At the elbow of a robot arm, coupling screws lie in an open gap, 5.3 mm wide, between two flat faces 116 mm across. A slit plastic band, 114 mm across outside and 4.85 mm wide, lies in the gap against the first face; an outer ring has to hold this band closed and keep splashes out to IP54 while the second face turns at up to 180°/s. The ring goes on after the arm is assembled, comes off again for service and is wiped with alcohol. Two more gaps on the arm have the same sizes but don't turn, so 7,500 rings a year are needed.

The ring has to grip on one side and slide on the other, so its two edges differ. It is closed and elastic, which needs no fastener, and NBR is pressed in a two-part mould.

At the foot a bead has a bore of 112 mm. Stretched over the 114 mm band it is 1.8% longer, which keeps the band shut and makes the ring stay with the first face. The bead slopes off into the wall.

The ring is 5.6 mm wide for a gap of 5.3, so its free edge is pressed back by 0.3 mm against the turning face. The wall is 1.1 mm and thins to 0.8 over the last millimetre, so that a soft lip does the rubbing. It slides at 3.14 rad/s × 57 mm = 0.18 m/s, and is greased.

The model, in CadQuery:

```python
"""Mid flat ring."""

import cadquery as cq

LIP_WALL = 1.7
SLIDE_RING = 0.7
RING_PLAY = 0.15
FLAT_RING, RING_BEAD, RING_STRETCH, RING_LIP, RING_SQUEEZE = 1.1, 0.6, 2, 0.8, 0.3  # its wall; its bead, and how far that is stretched; its lip, and how far that is pressed back

r, plate, rim_top, gap = 58, 9.8, 8.7, 4.2
pilot = 2 * r - 2 * LIP_WALL

band_width = plate + gap - rim_top - RING_PLAY
bead_bore = pilot + 2 * SLIDE_RING - RING_STRETCH

bore, width = pilot + 2 * SLIDE_RING, band_width + RING_PLAY + RING_SQUEEZE

result = (
    cq.Workplane("XZ")
    .polyline([
        (bead_bore / 2, 0),
        (bore / 2 + FLAT_RING, 0),
        (bore / 2 + FLAT_RING, width - 1),
        (bore / 2 + RING_LIP, width),
        (bore / 2, width),
        (bore / 2, 2 * RING_BEAD),
        (bead_bore / 2, RING_BEAD),
    ])
    .close()
    .revolve(360, (0, 0, 0), (0, 1, 0))
)
```
